A two-blade folding propeller has its blades on pivots 42 mm each side of the shaft. Each pivot is a stainless sleeve, 10 mm outside and 6.2 mm inside, that stands 16.6 mm high on the hub over an M6 thread. This part closes the pivots at the top. The blade's middle is 7.5 mm above the hub, and at 3,600 rpm each blade pulls outward with 4.0 kN. Spring washers 21 mm across press on its underside, and an 18 mm post of the hub meets it in the centre. Nothing may stand proud of its top where a folded blade or a strap could catch. Make 240 a year.

With no support at the top, each sleeve would be a cantilever: 4,000 N × 7.5 mm on 84 mm³ is about 360 MPa, beyond what soft stainless bears. A plate across both tops turns the sleeves into supported beams, and the two pulls cancel within it.

Its share is 7.5 / 16.6 of the pull, or 1.8 kN. I use 6 mm 7075-T6, 28 mm wide. At the weakest section, through a countersunk hole, 117 mm² remain, so the stress is about 15 MPa. The countersink, not the stress, sets the thickness: an M6 head takes 3.4 mm and leaves 2.6 mm of straight hole below it.

The outline is a plain slot shape, 112 x 28 mm, which covers the spring washers all round. It is laser-cut, and the two holes are drilled and countersunk in a jig, because their spacing must match the hub's.

The model, in FreeCAD:

```python
"""Hub plate."""

import FreeCAD as App
import Part
from FreeCAD import Vector

SIDES = (-1, 1)
CLEAR = {3: 3.4, 4: 4.5, 5: 5.5, 6: 6.6}
BLADE_PIVOT = 42
HUB_END_R = 14
HUB_PLATE_T = 6
PIVOTS = [(s * BLADE_PIVOT, 0) for s in SIDES]
SINK_D = 13.4  # ISO 10642 M6

outline = Part.Wire([
    Part.LineSegment(Vector(-BLADE_PIVOT, -HUB_END_R, 0), Vector(BLADE_PIVOT, -HUB_END_R, 0)).toShape(),
    Part.Arc(
        Vector(BLADE_PIVOT, -HUB_END_R, 0),
        Vector(BLADE_PIVOT + HUB_END_R, 0, 0),
        Vector(BLADE_PIVOT, HUB_END_R, 0),
    ).toShape(),
    Part.LineSegment(Vector(BLADE_PIVOT, HUB_END_R, 0), Vector(-BLADE_PIVOT, HUB_END_R, 0)).toShape(),
    Part.Arc(
        Vector(-BLADE_PIVOT, HUB_END_R, 0),
        Vector(-BLADE_PIVOT - HUB_END_R, 0, 0),
        Vector(-BLADE_PIVOT, -HUB_END_R, 0),
    ).toShape(),
])
plate = Part.Face(outline).extrude(Vector(0, 0, HUB_PLATE_T))

sink_depth = (SINK_D - CLEAR[6]) / 2  # 90 degree countersink
for x, y in PIVOTS:
    plate = plate.cut(Part.makeCylinder(CLEAR[6] / 2, HUB_PLATE_T, Vector(x, y, 0)))
    plate = plate.cut(
        Part.makeCone(CLEAR[6] / 2, SINK_D / 2, sink_depth, Vector(x, y, HUB_PLATE_T - sink_depth))
    )

result = plate
Part.show(result)
```
